Two wheels in our robot each need a retainer at the end of their shaft, and one part should serve both. That makes 400 a year.

- A steel spur pinion on a 22 mm motor shaft. Its keyway is 6 mm wide, with its floor 13.8 mm from the axis, its tooth roots are 47 mm across, and it stands 1 mm past the shaft's end. An M6 screw goes into the shaft. From the pinion's face there are 16 mm to the housing, screw head included. It runs in grease.
- A felt greasing wheel that turns on a 12 mm hollow axle. Its tooth roots are 31 mm across. An M6 screw passes up through the axle from below and must hold both axle and wheel.

Both have straight teeth, so there is no thrust, only weight and vibration.

The felt wheel's 31 mm root circle caps the diameter and the pinion's keyway sets the least. At 30 mm the washer stays inside the felt's teeth and still laps the keyway's corners, 14.1 mm from the axis, by 0.9 mm, so it bears on solid metal all round. A standard M6 washer would drop into the 22 mm bore.

The 6.6 mm hole passes the M6 screw. A thickness of 4 mm bridges the pinion's bore, and with a 6 mm screw head it takes 10 of the 16 mm under the pinion.

It is turned from C45 bar and parted off, with a 0.5 mm chamfer on the outer edge. Tumbling takes off the burrs that would otherwise cut the felt, and blackening is enough beside grease.

CAD program (FreeCAD, mm):

```python
"""Shaft washer."""

import FreeCAD as App
import Part
from FreeCAD import Vector

CLEAR = {3: 3.4, 4: 4.5, 5: 5.5, 6: 6.6, 8: 9, 10: 11, 12: 13.5, 16: 18, 20: 22}
WASHER_D, WASHER_T = 30, 4


def turned(profile):
    """Revolves a closed profile of (radius, height) about the Z axis."""
    points = [Vector(r, 0, z) for r, z in profile]
    half = Part.Face(Part.makePolygon(points + points[:1]))
    return half.revolve(Vector(0, 0, 0), Vector(0, 0, 1), 360)


p = turned([(CLEAR[6] / 2, 0), (WASHER_D / 2, 0), (WASHER_D / 2, WASHER_T - 0.5), (WASHER_D / 2 - 0.5, WASHER_T), (CLEAR[6] / 2, WASHER_T)])

result = p
Part.show(result)
```
